When a prosthetic knee straightens, the piston of its hydraulic damper must be caught softly at the cylinder's head. This part does that at every stride.

- Seat: a recess in the head, 23 mm in diameter and 1.3 mm deep, in a 26 mm bore.
- The piston has a flat face. It must first touch 4 mm from the recess's floor.
- An 8 mm rod passes through the middle and must not be rubbed.
- Force: 2.5 kN in hard walking, 5.8 kN at worst. Metal must never meet metal.
- It works in hydraulic oil, whose port opens in the bore's wall beside it, so oil must pass between the port and the space round the rod even when the piston rests on the part.
- It is fitted from the far end of the bore, and must stay put when the piston leaves.
- 3 million strides; 8,000 a year.

The pad must be stiff enough to stop a knee crisply and still yield, which points to a hard TPU of about 55 Shore D, moulded as a plain ring.

It is 4 mm high. The recess holds 1.3 mm, so 2.7 mm stand out as the reserve before metal could meet. The outside is 23.25 mm at the seat, 0.25 mm over the recess, and this grip keeps it in place. The 11 mm bore leaves the rod 1.5 mm all round.

Four radial grooves, 2 mm wide and 0.8 mm deep, cross the landing face. They let oil in and out under a resting piston. They leave about 270 mm² of face, so 5.8 kN press with about 21 MPa. I estimate that the pad gives 0.3 mm at 2.5 kN and 0.7 mm at 5.8 kN; both, and its life in oil, are to be tested.

Outside and bore have 0.07 mm of draft, away from the parting at the seat.

The model, in CadQuery:

```python
"""Extension pad."""

import cadquery as cq

PAD_D, PAD_BORE, PAD_H, PAD_GRIP, PAD_GROOVE = 23, 11, 4, 0.25, (2, 0.8)  # the extension stop, between piston and cylinder head

# z = 0 is its seat. The piston lands on it, so that no metal meets: at 55 Shore D it gives an estimated 0.3 at 2.5 kN and 0.7 at 5.8 kN,
# of 2.7 that it has. Four grooves let the oil in and out
pad = (
    cq.Workplane("XZ")
    .polyline([
        (PAD_BORE / 2, 0),
        ((PAD_D + PAD_GRIP) / 2, 0),
        ((PAD_D + PAD_GRIP) / 2 - 0.07, PAD_H),
        (PAD_BORE / 2 + 0.07, PAD_H),
    ])
    .close()
    .revolve(360, (0, 0, 0), (0, 1, 0))
)
groove = cq.Workplane("XY", origin=(0, 0, PAD_H - PAD_GROOVE[1])).box(2 * PAD_D, *PAD_GROOVE, centered=(True, True, False))
for angle in (45, 135):
    pad = pad.cut(groove.rotate((0, 0, 0), (0, 0, 1), angle))

result = pad
```
